Behind the front glass of an underwater camera pod we need something that holds the glass against its seal and can be undone to change it.

Datum is the bezel's back face, looking forward. The bezel has an M34 x 0.5 thread from 0 to 5 mm. The glass is 33 mm across and 3 thick, and its back must sit at 3.5, where it presses an O-ring in front of it. A circuit board lies on the back face, so nothing may stand out of it. The lens, 20 mm across, reaches 1.5 mm into the bezel and must stay clear, with no bright metal near it.

Water at 10 m pushes the glass inward. We build 150 pods a year, with one each.

Water pressure ends up on this part: 33 mm of glass at 1 bar gives 855 mm² x 0.1 = 86 N. That is little for a thread of this diameter, so aluminium 6061 is enough. It is threaded and bored on the bar, and black anodised to keep reflections out of the lens.

The ring is 3.5 mm thick, so it holds the glass at the right depth when it is screwed in flush with the bezel's back. That is also an easy setting for the fitter to see.

The bore is 25 mm. It clears the lens by 2.5 mm all round and still backs the glass over a band 3.5 mm wide, outside a small chamfer.

With no room for a hexagon or a raised edge, two 1.5 mm holes on a 29.2 mm circle take a pin spanner. A 0.3 mm chamfer starts the fine thread.

CAD program (CadQuery, mm):

```python
"""Window ring."""

import cadquery as cq

RING_T = 3.5
RING_THREAD = (34, 0.5)

ring = cq.Workplane("XY").circle(RING_THREAD[0] / 2).circle(25 / 2).extrude(RING_T)
ring = ring.faces(">Z").edges(cq.selectors.RadiusNthSelector(-1)).chamfer(0.3)
ring = ring.faces(">Z").edges(cq.selectors.RadiusNthSelector(0)).chamfer(0.5)
ring = (
    ring.faces(">Z")
    .workplane(origin=(0, 0, RING_T))
    .polarArray(29.2 / 2, 90, 360, 2)
    .hole(1.5)
)

result = ring
```
